Where a rover's thigh ends in two cheeks that hold the knee, this part ties their front faces together. Measured from the middle between them, the faces reach from 15.5 to 23 mm on one side and from 16.3 to 23 on the other; they are flat, lie in one plane, and are free from 8 to 27 mm above the knee axis. A spring's cord and the knee's lever move behind that plane, and have to be fitted before the gap is closed. A sideways push at the wheel loads one cheek upward and the other downward with about 300 N. Six are needed a year.

The cheeks are two separate prongs, and a side push shifts one against the other. A flat plate across their front resists this in its own plane, where it is stiffest, and stays clear of the cord and lever behind it. Being a separate piece, it goes on after them.

It is laser-cut from 3 mm 6061, 47 x 18 mm. Four M2.5 screws hold it, two in each cheek and 8 mm apart; a single screw a side would let the plate pivot and the cheeks shift. The screws lie 19.5 mm from the middle, near the centre of both faces although these differ in width.

If the plate alone took the 300 N, the moment at the screws would be 300 x 19.5 = 5.9 N·m. Less the holes, the section bears about 45 MPa, so nothing thicker is needed.

The model, in build123d:

```python
"""Knee bridge, drawn flat: x = 0 is the middle between the cheeks, and z = 0 lies on their front faces.
y points up the thigh from the hip axis, so the knee axis lies at y = -199.8."""

import math
from build123d import *

PLATE = 3
CLEAR = {2: 2.4, 2.5: 2.9, 3: 3.4, 4: 4.5}
CHEEK_OUT = 23
CHEEK_Z = -173
BRIDGE_H = 18
BRIDGE_HOLES = [(s * (CHEEK_OUT - 3.5), CHEEK_Z - z) for s in (-1, 1) for z in (5, 13)]
CUT = Mode.SUBTRACT
X, Y, Z = Vector(1, 0, 0), Vector(0, 1, 0), Vector(0, 0, 1)


def sin(degrees):
    return math.sin(math.radians(degrees))


def cos(degrees):
    return math.cos(math.radians(degrees))


def outline(*corners):
    """A face inside corners (x, y) or (x, y, radius)."""
    points, runs = [Vector(c[0], c[1]) for c in corners], []
    for k, (corner, p) in enumerate(zip(corners, points)):
        a, b = (points[k - 1] - p).normalized(), (points[(k + 1) % len(points)] - p).normalized()
        r, half = corner[2] if len(corner) > 2 else 0, a.get_angle(b) / 2
        reach = r * cos(half) / sin(half)
        runs.append((p + a * reach, p + (a + b).normalized() * (r / sin(half) - r), p + b * reach) if r else (p, p, p))
    edges = []
    for before, run in zip(runs[-1:] + runs, runs):
        if (run[0] - before[2]).length > 1e-6:
            edges.append(Edge.make_line(before[2], run[0]))
        if (run[0] - run[2]).length > 1e-6:
            edges.append(Edge.make_three_point_arc(*run))
    face = Face(Wire(edges))
    return face if face.normal_at().Z > 0 else -face


def panel(x0, x1, y0, y1, r=0):
    return outline((x0, y0, r), (x1, y0, r), (x1, y1, r), (x0, y1, r))


def prism(faces, axis, a, b, mode=Mode.ADD):
    """Extrudes faces from a to b along "x" (drawn in y, z), "y" (in x, z) or "z" (in x, y)."""
    plane, way = {"x": (Plane.YZ.offset(a), X), "y": (Plane.XZ.offset(-a), Y), "z": (Plane.XY.offset(a), Z)}[axis]
    faces = faces if isinstance(faces, list) else faces.faces()
    extrude([plane * f for f in faces], b - a, dir=way, mode=mode)


def rounds(d, points, axis, a, b, mode=Mode.ADD):
    prism([Pos(*p) * Face(Wire.make_circle(d / 2)) for p in points], axis, a, b, mode)


def holes(d, points, axis, a, b):
    rounds(d, points, axis, a, b, CUT)


with BuildPart() as bridge:
    prism(panel(-CHEEK_OUT - 0.5, CHEEK_OUT + 0.5, CHEEK_Z - BRIDGE_H, CHEEK_Z, 1), "z", 0, PLATE)
    holes(CLEAR[2.5], BRIDGE_HOLES, "z", 0, PLATE)

result = bridge.part
```
